Carries the bearings of a small bevel pinion in a robot wrist's neck, so that pinion and bearings go in as one cartridge.

What it must suit, with x measured along the pinion's axis from the bevels' common apex:
- Housing: bore Ø24, seat face at x = 35.5, four M3 threads on a Ø30 circle at 45°; room of Ø39 beyond the seat.
- Pinion: Ø23.6, hub ending at x = 16.5. Its spiral teeth carry 66 N round the pitch circle, at x = 9.8 and 9.8 mm from the axis. In the worse direction of drive they also carry 53 N toward the pinion's axis and 12 N toward the apex.
- Floating bearing 10 × 19 × 5, from x = 17 to 22.
- Fixed bearing 10 × 19 × 7, ending at x = 38, held from outside by a screwed plate.
- A Ø12.8 spacer turns between them.
- Thrust of about 150 N either way, 8,200 rpm, in grease.
- The bearings must run true to the housing's bore.

Bearing alignment decides this part. C45 is turned and bored from both ends, then the outside register and both seats are ground in one holding.

The register is 23.99 mm, so the 23.6 mm pinion passes through the same bore ahead of it. That leaves a 2.5 mm wall round the 19 mm bearings. A waist of 16.5 mm bore separates the seats and clears the spacer by 1.85 mm.

The fixed bearing rests on the waist's shoulder at x = 31 and ends flush with the flange, so a flat plate can hold it. The other seat runs on to x = 23, 1 mm past its bearing, which can float as the shaft warms. With bearing centres at 19.5 and 34.5 mm, the turning force loads the nose bearing with 66 × (9.7 + 15) / 15 = 109 N. Square to that, the other two tooth forces add (53 × 24.7 + 12 × 9.8) / 15 = 95 N, so it carries √(109² + 95²) = 145 N.

The flange is 37 mm across and 2.5 mm thick, with four 3.4 mm holes.

The model, in CadQuery:

```python
"""Pinion sleeve. z runs along the pinion's axis from the bevels' common apex: it is the brief's x."""

import math
import cadquery as cq

EDGE = 0.3  # lead-in on turned edges
BORE_FIT = 0.01  # M6, off a bore that a bearing is pressed into
REGISTER = 0.01  # off a ground register that centres a gear
CLEAR = {2.5: 2.9, 3: 3.4, 4: 4.5, 6: 6.6}  # ISO 273 medium
PINION_SHIM = 0.5
BEARINGS = {  # bore, outside, width, inner ring's land: ISO 15
    "626": (6, 19, 6, 10.2), "6800": (10, 19, 5, 12.9), "6901": (12, 24, 6, 15.8), "3800": (10, 19, 7, 13.4)}
SEAT_19 = BEARINGS["6800"][1]
SLIM_W = BEARINGS["6800"][2]
ROOM = 0.5
PINION_END = 16.5
SLEEVE_D, SLEEVE_BORE, SLEEVE_Z, SLEEVE_SEAT, SLEEVE_END = 24, 16.5, PINION_END, 35.5, 38
SLEEVE_FLANGE_D = 37
SLEEVE_PCD = 30
SLEEVE_SCREWS = [45, 135, 225, 315]
NOSE_BEARING_Z, PINION_BEARING_Z = PINION_END + PINION_SHIM, SLEEVE_END - BEARINGS["3800"][2]
PINION_SPACER_Z = NOSE_BEARING_Z + SLIM_W


def polar(r, angle):
    return r * math.cos(math.radians(angle)), r * math.sin(math.radians(angle))


def circle_of(pcd, angles):
    return [polar(pcd / 2, a) for a in angles]


def level(z):
    """A workplane across the axis at height z."""
    return cq.Workplane("XY", origin=(0, 0, z))


smallest, largest = cq.selectors.RadiusNthSelector(0), cq.selectors.RadiusNthSelector(-1)

sleeve = (
    level(SLEEVE_Z)
    .circle((SLEEVE_D - REGISTER) / 2)
    .extrude(SLEEVE_END - SLEEVE_Z)
    # flange
    .copyWorkplane(level(SLEEVE_SEAT))
    .circle(SLEEVE_FLANGE_D / 2)
    .extrude(SLEEVE_END - SLEEVE_SEAT)
    # bore, with a bearing seat at each end
    .copyWorkplane(level(SLEEVE_END))
    .hole(SLEEVE_BORE)
    .copyWorkplane(level(SLEEVE_Z))
    .circle(SEAT_19 / 2)
    .cutBlind(PINION_SPACER_Z + 2 * ROOM - SLEEVE_Z)
    .copyWorkplane(level(PINION_BEARING_Z))
    .circle((SEAT_19 - BORE_FIT) / 2)
    .cutBlind(SLEEVE_END - PINION_BEARING_Z)
)

# Exposed corners are chamfered: flange, land between the seats, nose, mouth of the upper seat
sleeve = (
    sleeve
    .edges(largest).chamfer(EDGE)
    .edges(smallest).chamfer(EDGE)
    .edges("<Z").chamfer(EDGE)
    .faces(">Z").edges(smallest).chamfer(EDGE)
)

result = (
    sleeve
    .copyWorkplane(level(SLEEVE_END))
    .pushPoints(circle_of(SLEEVE_PCD, SLEEVE_SCREWS))
    .hole(CLEAR[3])
)
```
